This conductor brings 0.35 A at 750 V through the rear wall of a plasma chamber. It also clamps the insulators that seal the opening. Lengths count outward from the inner insulator's face, where its head seats.

The insulators and wall are 28 mm thick together, with a 6.3 mm bore. An O-ring in a recess 9.8 mm wide lies under the head. Outside follow a washer (1.6 mm), a disc spring that presses with 600 N (0.8 mm), an M6 nut (5.2 mm), a ring terminal (0.8 mm), a washer (1.6 mm) and a second nut (5.2 mm). An earthed lid stands at 56 mm.

Inside the chamber, a strap 1.5 mm thick lies against the head at -10 mm, held by an M4 x 8 screw. The parts there meet oxygen plasma, and no blind hole may trap air. The stud must not turn while its nuts are tightened. 150 a year.

One turned piece can be conductor, clamp bolt and half of a seal. It is 304 stainless, which stands the plasma and the clamping.

The head is 14 mm across, so it covers the O-ring's recess with 2.1 mm to spare all round. It is 10 mm long, to meet the strap. The shank is 6 mm wide and 46 mm long: the stack ends at 43.2 mm, and the tip stays 10 mm from the earthed lid. Its end is threaded M6. The spring's 600 N puts 600/18 = 33 MPa on the thread's core.

The head has a blind M4 thread, 8 mm deep. The strap's screw reaches 6.5 mm in, and a 1.5 mm cross hole just beyond its tip lets out the air that would otherwise leak slowly into the vacuum.

Two flats, 11 mm apart, take a spanner while the nuts are tightened, so the head doesn't rub on its O-ring. A centre hole in the tail supports the slim shank in the lathe.

The model, in FreeCAD:

```python
"""Feed stud."""

import math
import FreeCAD as App
import Part
from FreeCAD import Vector

UP = Vector(0, 0, 1)
FRONT = Vector(0, -1, 0)
BOTH = (-1, 1)
PITCH = {3: 0.5, 4: 0.7, 5: 0.8, 6: 1}
CORE_RUN = 2.5  # pitches of core hole beyond a blind thread
CENTRE_D, CENTRE_ANGLE = 1.8, 60  # for the lathe's tailstock
STUD_HEAD = 10
STUD_D = 6
STUD_L = 46
STUD_COLLAR = 14
STUD_TAP = 8
STUD_FLATS, STUD_FLAT_L, STUD_VENT, STUD_VENT_Z = 11, 6, 1.5, -2


def drill(shape, d, start, way, depth):
    return shape.cut(Part.makeCylinder(d / 2, depth, start, way))


def tap(shape, d, start, way, depth):
    """Blind metric thread with its deeper core hole."""
    shape = drill(shape, d - PITCH[d], start, way, depth + CORE_RUN * PITCH[d])
    return drill(shape, d, start, way, depth)


def turned(profile):
    """Revolves an outline of (radius, height) about the z axis."""
    points = [Vector(x, 0, z) for x, z in profile]
    section = Part.Face(Part.makePolygon(points + points[:1]))
    return section.revolve(Vector(0, 0, 0), UP, 360)


def centre_hole(shape, z):
    depth = CENTRE_D / 2 / math.tan(math.radians(CENTRE_ANGLE / 2))
    return shape.cut(Part.makeCone(0, CENTRE_D / 2, depth, Vector(0, 0, z - depth)))


r, head = STUD_D / 2, STUD_COLLAR / 2
# its end is threaded M6
stud = turned([(0, -STUD_HEAD), (head - 1, -STUD_HEAD), (head, 1 - STUD_HEAD), (head, 0), (r, 0), (r, STUD_L - 0.7), (r - 0.7, STUD_L), (0, STUD_L)])
stud = centre_hole(stud, STUD_L)
stud = tap(stud, 4, Vector(0, 0, -STUD_HEAD), UP, STUD_TAP)
stud = drill(stud, STUD_VENT, Vector(0, 0, STUD_VENT_Z), FRONT, head + 1)  # vents the blind hole
for s in BOTH:  # spanner flats
    x = STUD_FLATS / 2 if s > 0 else -STUD_FLATS / 2 - head
    stud = stud.cut(Part.makeBox(head, STUD_COLLAR, STUD_FLAT_L, Vector(x, -head, -STUD_HEAD)))

result = stud
Part.show(result)
```
